A toy robot has two ball-shaped pods, each with a small speaker inside. This part closes the front of a pod, looks like an eye and lets the sound out.

- The pod is a 25 mm ball cut flat 7.7 mm from its centre. The flat is 19.7 mm across, with a bore of 17.9 mm that narrows by 0.8° a side and is more than 15 mm deep.
- Speaker: 15 mm across, 3.5 mm deep. Its rim is 1 mm wide and 2 mm thick, and its cone needs free air in front.
- Nothing else holds the speaker, and its wires come from behind.
- Fingers must not reach the cone.
- The front faces 25° upward, indoors.
- The pod is never opened again; 40,000 faces a year.

Besides covering the pod, the face must hold the speaker, so it is a cap with a skirt. ABS suits it: it moulds crisply and can be cemented to both pod and speaker.

The skirt is 17.7 mm across and reaches 4.5 mm into the pod. Its 15.1 mm bore takes the speaker's rim over its full 2 mm, against a shoulder 2.5 mm behind the flat. The cone then has more than 1 mm of air in front of it.

Sound leaves through a ring slot 1 mm wide round a small centre dome. Less the three bridges that carry the dome, the slot is about 14 mm² open, and too narrow for a finger.

The cap is 19.6 mm across, 0.1 mm less than the flat, so its edge does not overhang. The rounded rim stands 1.2 mm high and the front is dished inside it, which gives the look of an eye. The slot runs along the mould's opening direction, so steel from one half simply reaches through.

The part in FreeCAD (millimetres):

```python
"""Pod face. A dished cap with a centre dome; the ring of slots round the dome lets the sound out. z = 0 lies on the pod."""

import math
import FreeCAD as App
import Part
from FreeCAD import Vector

FINE_DRAFT = 0.6  # ribs, bosses and bores
POD_FACE_Z = 7.7
POD_BORE = 17.8
FACE_D, FACE_T, FACE_RING_D, FACE_SLOT_D, FACE_DOME_D = 19.6, 1.2, 11.5, 6.4, 4.4
SPEAKER_D = 15
SPEAKER_Z = 5.2

ORIGIN, AXIS_Z = Vector(0, 0, 0), Vector(0, 0, 1)


def lean(height, angle):
    return abs(height) * math.tan(math.radians(angle))


def section(*corners):
    """A closed outline in the XZ plane. A corner is (u, v) or (u, v, radius)."""
    points = [Vector(corner[0], 0, corner[1]) for corner in corners]
    runs = []
    for i, corner in enumerate(corners):
        point = points[i]
        if len(corner) == 2:
            runs.append([point])
            continue
        radius = corner[2]
        before = (points[i - 1] - point).normalize()
        after = (points[(i + 1) % len(points)] - point).normalize()
        half = before.getAngle(after) / 2
        reach = radius / math.tan(half)
        inward = (before + after).normalize()
        middle = point + inward * (radius / math.sin(half) - radius)
        runs.append([point + before * reach, middle, point + after * reach])
    edges = []
    for run, following in zip(runs, runs[1:] + runs[:1]):
        if len(run) > 1:
            edges.append(Part.Arc(*run).toShape())
        edges.append(Part.LineSegment(run[-1], following[0]).toShape())
    return Part.Face(Part.Wire(edges))


def tapered(x, y, length, width, root, tip, draft=FINE_DRAFT):
    """A rib or pocket between two heights, length by width at its tip and larger by the draft at its root."""
    ends = []
    for z, more in ((root, lean(tip - root, draft)), (tip, 0)):
        u, v = length / 2 + more, width / 2 + more
        ends.append(Part.makePolygon([
            Vector(x - u, y - v, z),
            Vector(x + u, y - v, z),
            Vector(x + u, y + v, z),
            Vector(x - u, y + v, z),
            Vector(x - u, y - v, z),
        ]))
    return Part.makeLoft(ends, True, True)


rim, ring, slot, dome = FACE_D / 2, FACE_RING_D / 2, FACE_SLOT_D / 2, FACE_DOME_D / 2
seat, skirt_r, bore = SPEAKER_Z - POD_FACE_Z, POD_BORE / 2 - 0.05, SPEAKER_D / 2 + 0.05
foot = seat - 2
front = [(rim, 0), (rim - 0.1, FACE_T, 0.8), (rim - 1.8, FACE_T), (ring + 0.2, 0.5), (ring, 0.2), (ring - 0.3, 0.4), (slot, 0), (slot, -FACE_T)]
back = [(bore - 1.1, -0.9), (bore - 1, seat), (bore, seat), (bore + 0.05, foot + 0.3), (bore + 0.3, foot), (skirt_r - 0.35, foot), (skirt_r - 0.05, foot + 0.3), (skirt_r, 0)]

face = section(*front, *back).revolve(ORIGIN, AXIS_Z, 360)
centre = section((0, -FACE_T), (dome, -FACE_T), (dome - 0.05, FACE_T, dome - 0.4), (0, FACE_T)).revolve(ORIGIN, AXIS_Z, 360)
centre = centre.rotated(ORIGIN, AXIS_Z, 90)  # the seam of the dome runs into a rib
rib = tapered((slot + dome) / 2, 0, slot - dome + 0.6, 1, -FACE_T, -0.3)
ribs = [rib.rotated(ORIGIN, AXIS_Z, angle) for angle in (90, 210, 330)]

result = face.multiFuse([centre] + ribs).removeSplitter()
Part.show(result)
```
